Two upright members, one at each side, tie a camera's support bars to the side plates on which it tilts. Take the lens axis as height zero. The side plate is held by two M5 screws entering from the side at +11 and -13 mm, through 10 mm of plate. Two horizontal bars, 26 mm high and 12 mm thick, lie against the front face, centred at +83 and -83 mm, each with two M4 screws 16 mm apart in height. Lower camera bodies, down to about 90 mm high instead of 120, should fit by moving the bars inward. The camera weighs up to 6.5 kg, and the tilt drive can put 10 N m through one member. Weight matters, since it all flies. Twenty a year.

All screws should thread straight into this part, so that a camera can be changed without loose nuts. That calls for solid bar: 6061, 28 mm wide, 14 mm thick and 200 mm long, milled and anodised.

The two side screws carry the tilt torque. At 24 mm apart, 10 N m gives 417 N on each, across the screw. On the 14.2 mm² of an M5 that is about 29 N/mm², which it takes easily. The threads run through the full width, so the side plate can go on either edge.

Each end has three M4 through threads, at 59, 75 and 91 mm. The outer two hold the bars at ±83 mm. The inner two bring them to ±67 mm, 16 mm closer at top and bottom, which suits a body about 88 mm high.

Weight comes out where no thread is near: three 15 mm holes at -38, 24 and 44 mm. The closest stays 3 mm clear of the upper M5 thread. The short edges at the four corners have 1 mm chamfers for the hands that rig it.

The part in CadQuery (millimetres):

```python
"""Cradle post. Along x, which points up from the lens axis; the side plate is screwed to the edge toward +y on one side of the camera, and toward -y on the other."""

import cadquery as cq

LINK_ROW = 12
LENS_Z = 1
CRADLE_POST = (28, 14)
CRADLE_H = 200
CRADLE_ROW = (59, 75, 91)
CRADLE_POST_HOLES = (-38, 24, 44)
BOTH = (-1, 1)


wide, thick = CRADLE_POST
post = (
    cq.Workplane("XY")
    .box(CRADLE_H, wide, thick)
    .edges("|Z")
    .chamfer(1)
    .faces(">Z")
    .workplane(origin=(0, 0, 0))
    .pushPoints([(x, 0) for x in CRADLE_POST_HOLES])
    .hole(15)
    .faces(">Z")
    .workplane(origin=(0, 0, 0))
    .pushPoints([(s * x, 0) for x in CRADLE_ROW for s in BOTH])
    .hole(4)
)
link_holes = (
    cq.Workplane("XZ", origin=(0, wide / 2, 0))
    .pushPoints([(s * LINK_ROW - LENS_Z, 0) for s in BOTH])
    .circle(5 / 2)
    .extrude(wide)
)

result = post.cut(link_holes)
```
